This is the cover that staff take off a delivery robot's back to reach its emergency door releases, so it must come away from outside with one hex key. 3,000 a year. Sizes are from the centreline, behind the drive axle, and above the floor.

It fills the styled surface, some 260 to 271 mm behind, between the skirt's rim at 94 mm and a seam at 575 mm, with side seams from (±160, 172) to (±250, 235). A steel panel's rear face lies at 216.5 mm, with M4 nuts at ±176 mm, 325 and 552 mm up. Two 40 mm fans blow backward at ±127 mm, 505 mm up, and end at 226.5 mm. Steel plate edges lie at 230 mm, at heights of about 100 and 200 mm.

Centred 355 mm up, staff need a hand opening to switches. A loose lid closes it, 88 x 92 mm with 32 mm corners and 2 mm thick, flush outside.

Luggage and feet will hit the cover low down.

The cover has to be a skin, an air outlet and a buffer in one, which suits an injection moulding. It is PC-ABS with a 3 mm wall, drawn straight backward, so pillars, ducts and ribs all run that way.

Four hollow pillars reach in to the steel panel. The M4 heads sit at the bottom of these wells, on 3 mm of plastic, so the screws are short and don't bend the outer wall.

Square ducts, 39 mm inside, start 0.3 mm behind the fans and lead the air to groups of 3 mm holes. Without them, warm air would turn back inside the cover.

Two upright ribs, at ±140 mm, stop 0.3 mm short of the plate edges. A kick closes that gap and goes into the steel.

The lid lies on a ledge round a 78 x 82 mm opening, with a notch at its top for a fingernail.

CAD program (FreeCAD, mm):

```python
"""Lower back cover."""

import math
import FreeCAD as App
import Part
from FreeCAD import Vector

WALL = 3  # moulded covers
SEAM = 1  # between fixed covers
RIB_T, RIB_GAP = 1.3, 0.3  # a rib at its crest, and from there to the steel that it bears on
BACK_RIB_X = 140
BACK_RIB_Z = (97, 340)
CROWNS = (2000, 700, 620)  # plan radii of the sides, the back and the front
SKIN_ROWS = [  # back (y, z), front (y, z), half width, corner radius at the back, at the front
    ((-267, 30), (267, 30), 219, 92, 98),
    ((-271, 150), (272, 150), 227, 96, 104),
    ((-270, 255), (269, 255), 229, 97, 106),
    ((-266, 420), (257, 420), 229.5, 97, 106),
    ((-260, 575), (244, 575), 229, 96, 106),
    ((-253, 720), (230, 720), 227, 95, 106),
    ((-248, 810), (220, 810), 225, 94, 105),
    ((-243, 872), (212, 860), 222, 94, 104),
    ((-208, 950), (204, 890), 213, 96, 100),
    ((-153, 1025), (195, 915), 200, 97, 94),
    ((-137, 1054), (182, 944), 195, 94, 88),
    ((-116, 1074), (166, 968), 190, 90, 82),
    ((-78, 1080), (142, 982), 183, 80, 74),
]
SCREEN_TILT = 24
SKIRT_Z = (24, 64, 94)  # underside, top edge along the sides, top edge across the ends
COVER_SEAM_Z = 575
CORNER_SEAM = ((160, -172), (250, -235))  # between the back covers and the side covers
VENT_X, VENT_Z, VENT_PITCH, VENT_HOLE = 127, (505, 760), 5.5, 3
FAN_T = 10
FAN_DUCT = 39
BACK_SCREW_X, BACK_SCREW_Z = 176, (325, 552)
HATCH, HATCH_Z, HATCH_T, HATCH_NOTCH = (88, 92, 32), 355, 2, (18, 7)
CHASSIS_Y = (-230, 245)
PANEL_Y = -216.5  # back face of the back panel
SWITCH_Y = -250
CLEAR = {3: 3.4, 3.5: 3.9, 4: 4.5, 5: 5.5, 6: 6.6}
SIDES = (1, -1)
UP = Vector(0, 0, 1)
ASTERN = Vector(0, -1, 0)


def both_sides(*points):
    return [(side * p[0], *p[1:]) for p in points for side in SIDES]


BACK_SCREWS = both_sides(*[(BACK_SCREW_X, z) for z in BACK_SCREW_Z])


def across(x, y, z):
    """The upright plane at y, drawn in x and z; its normal points aft."""
    return App.Placement(Vector(x, y, z), App.Rotation(Vector(1, 0, 0), 90))


def placed(shape, placement):
    return shape.transformed(placement.toMatrix())


def turned(v, angle):
    return App.Rotation(UP, angle).multVec(v)


def symmetric(points):
    return [*points, *[(-p[0], *p[1:]) for p in reversed(points)]]


def arc(a, b, c):
    return Part.Arc(a, b, c).toShape()


def line(a, b):
    return Part.LineSegment(a, b).toShape()


def rectangle(length, width, z):
    x, y = length / 2, width / 2
    return Part.makePolygon([Vector(-x, -y, z), Vector(x, -y, z), Vector(x, y, z), Vector(-x, y, z), Vector(-x, -y, z)])


def rounded_rectangle(length, width, r, z=0):
    x, y = length / 2 - r, width / 2 - r
    corners = []
    for k, (u, v) in enumerate(((x, y), (-x, y), (-x, -y), (x, -y))):
        corners.append([Vector(u, v, z) + turned(Vector(r, 0, 0), 90 * k + a) for a in (0, 45, 90)])
    edges = []
    for k, corner in enumerate(corners):
        edges += [arc(*corner), line(corner[2], corners[(k + 1) % 4][0])]
    return Part.Wire(edges)


def slot(length, width, z=0):
    r = width / 2
    x = length / 2 - r
    return Part.Wire([
        arc(Vector(x, -r, z), Vector(x + r, 0, z), Vector(x, r, z)),
        line(Vector(x, r, z), Vector(-x, r, z)),
        arc(Vector(-x, r, z), Vector(-x - r, 0, z), Vector(-x, -r, z)),
        line(Vector(-x, -r, z), Vector(x, -r, z)),
    ])


def cushion(half, length, r_back, r_front, crowns=CROWNS):
    """The robot's plan: four crowned sides and four corners, all tangent."""
    side, corners = Vector(half - crowns[0], 0, 0), []
    flip = lambda p: Vector(-p.x, p.y, 0)
    for way, crown, r in ((-1, crowns[1], r_back), (1, crowns[2], r_front)):
        end = Vector(0, way * (length / 2 - crown), 0)
        a, b, d = crowns[0] - r, crown - r, (end - side).Length
        angle = way * math.degrees(math.acos((a * a + d * d - b * b) / (2 * a * d)))
        centre = side + turned((end - side).normalize(), angle) * a
        u, v = (centre - side).normalize(), (centre - end).normalize()
        corners.append([centre + u * r, centre + (u + v).normalize() * r, centre + v * r])
    back, front = corners
    return Part.Wire([
        arc(back[0], Vector(half, 0, 0), front[0]),
        arc(*front),
        arc(front[2], Vector(0, length / 2, 0), flip(front[2])),
        arc(*[flip(p) for p in reversed(front)]),
        arc(flip(front[0]), Vector(-half, 0, 0), flip(back[0])),
        arc(*[flip(p) for p in back]),
        arc(flip(back[2]), Vector(0, -length / 2, 0), back[2]),
        arc(*reversed(back)),
    ])


def lofted(rows, crowns=CROWNS):
    sections = []
    for back, front, half, r_back, r_front in rows:
        tilt = math.degrees(math.atan2(back[1] - front[1], front[0] - back[0]))
        middle = Vector(0, (back[0] + front[0]) / 2, (back[1] + front[1]) / 2)
        section = cushion(half, math.dist(back, front), r_back, r_front, crowns)
        sections.append(placed(section, App.Placement(middle, App.Rotation(Vector(1, 0, 0), -tilt))))
    return Part.makeLoft(sections, True, False, False, 8)


def skin(inset=0):
    """The outer body that the covers are cut from, or the room so far inside it."""
    rows, last = [], len(SKIN_ROWS) - 1
    for k, row in enumerate(SKIN_ROWS):
        below, above, ends = SKIN_ROWS[max(k - 1, 0)], SKIN_ROWS[min(k + 1, last)], []
        for end, way in ((0, 1), (1, -1)):
            inward = turned((Vector(*above[end], 0) - Vector(*below[end], 0)).normalize(), -90 * way)
            if k == last:
                inward = turned(Vector(0, -1, 0), -SCREEN_TILT)
            point = Vector(*row[end], 0) + inward * inset
            ends.append((point.x, point.y))
        rows.append((*ends, *(size - inset * (0.5 if k == last else 1) for size in row[2:])))
    return lofted(rows)


def rib(length, depth, spread=0.02):
    """A drafted rib along x, from its crest at z = 0 toward the wall that carries it."""
    return Part.makeLoft([rectangle(length + 2 * spread * z, RIB_T + 0.02 * z, z) for z in (0, depth)], True, True)


def honeycomb(pitch, radius):
    """Centres of the holes of a round grille."""
    n = math.ceil(radius / pitch) + 1
    spots = [(pitch * (i + j / 2), pitch * j * math.sqrt(3) / 2) for i in range(-n, n + 1) for j in range(-n, n + 1)]
    return [p for p in spots if math.hypot(*p) <= radius]


def back_zone(gap, z0, z1):
    (x0, y0), (x1, y1) = CORNER_SEAM
    points = [Vector(x, y, z0) for x, y in symmetric([(x0, y0 + gap), (x1, y1 + gap), (x1, -320)])]
    return Part.Face(Part.makePolygon([*points, points[0]])).extrude(Vector(0, 0, z1 - z0))


def fan_duct():
    """A square collar from a fan's outlet at z = 0 to the grille."""
    solids = []
    for side, draft in ((FAN_DUCT + 2 * RIB_T, 0.02), (FAN_DUCT, -0.02)):
        sections = []
        for z in (0, 30):
            size = side + draft * z
            sections.append(rounded_rectangle(size, size, (size - FAN_DUCT) / 2 + 3, z))
        solids.append(Part.makeLoft(sections, True, True))
    return solids[0].cut(solids[1])


def vent_holes(z):
    return [
        Part.makeCylinder(VENT_HOLE / 2, 50, Vector(x + u, PANEL_Y, z + v), ASTERN)
        for x, z in both_sides((VENT_X, z))
        for u, v in honeycomb(VENT_PITCH, 3.1 * VENT_PITCH)
    ]


def hatch_zone(grow):
    profile = Part.Face(rounded_rectangle(HATCH[0] + 2 * grow, HATCH[1] + 2 * grow, HATCH[2] + grow))
    return placed(profile.extrude(Vector(0, 0, 50)), across(0, SWITCH_Y + 10, HATCH_Z))


def screw_cones(r1, r2, height, y):
    return [Part.makeCone(r1, r2, height, Vector(x, y, z), ASTERN) for x, z in BACK_SCREWS]


def lower_back_cover_outside():
    outside = skin().cut(hatch_zone(0.8).cut(skin(HATCH_T + 0.2)))
    return outside.cut(screw_cones(4.1, 4.6, 36, PANEL_Y - WALL))  # wells for the screws


def lower_back_cover_blank():
    blank = back_zone(-SEAM / 2, SKIRT_Z[2] + SEAM, COVER_SEAM_Z - SEAM / 2)
    blank = blank.cut(skin(WALL))
    blank = blank.fuse(hatch_zone(3.5).cut(skin(HATCH_T + 2.2))).removeSplitter()  # the ledge that the hatch lies on

    blank = blank.fuse(screw_cones(6.1, 6.5, 28, PANEL_Y)).removeSplitter()
    blank = blank.cut(screw_cones(CLEAR[4] / 2 + 0.1, CLEAR[4] / 2, 5, PANEL_Y))

    ducts = [placed(fan_duct(), across(x, PANEL_Y - FAN_T - RIB_GAP, z)) for x, z in both_sides((VENT_X, VENT_Z[0]))]
    blank = blank.fuse(ducts).removeSplitter()

    upright = App.Placement(Vector(0, 0, 0), App.Rotation(UP, 90))
    ribs = [
        placed(
            rib(BACK_RIB_Z[1] - BACK_RIB_Z[0], 30),
            across(side * BACK_RIB_X, CHASSIS_Y[0] - RIB_GAP, sum(BACK_RIB_Z) / 2) * upright,
        )
        for side in SIDES
    ]
    blank = blank.fuse(ribs).removeSplitter()

    blank = blank.cut(hatch_zone(-5))

    # finger-nail notch
    length, width = HATCH_NOTCH
    draft = 2 * 25 * math.tan(math.radians(1))
    notch = Part.makeLoft([slot(length, width), slot(length - draft, width - draft, 25)], True, True)
    blank = blank.cut(placed(notch, across(0, SWITCH_Y, HATCH_Z + HATCH[1] / 2 + 2)))

    return blank.cut(vent_holes(VENT_Z[0]))


blank = lower_back_cover_blank()
outside = lower_back_cover_outside()

result = blank.common(outside).removeSplitter()
Part.show(result)
```
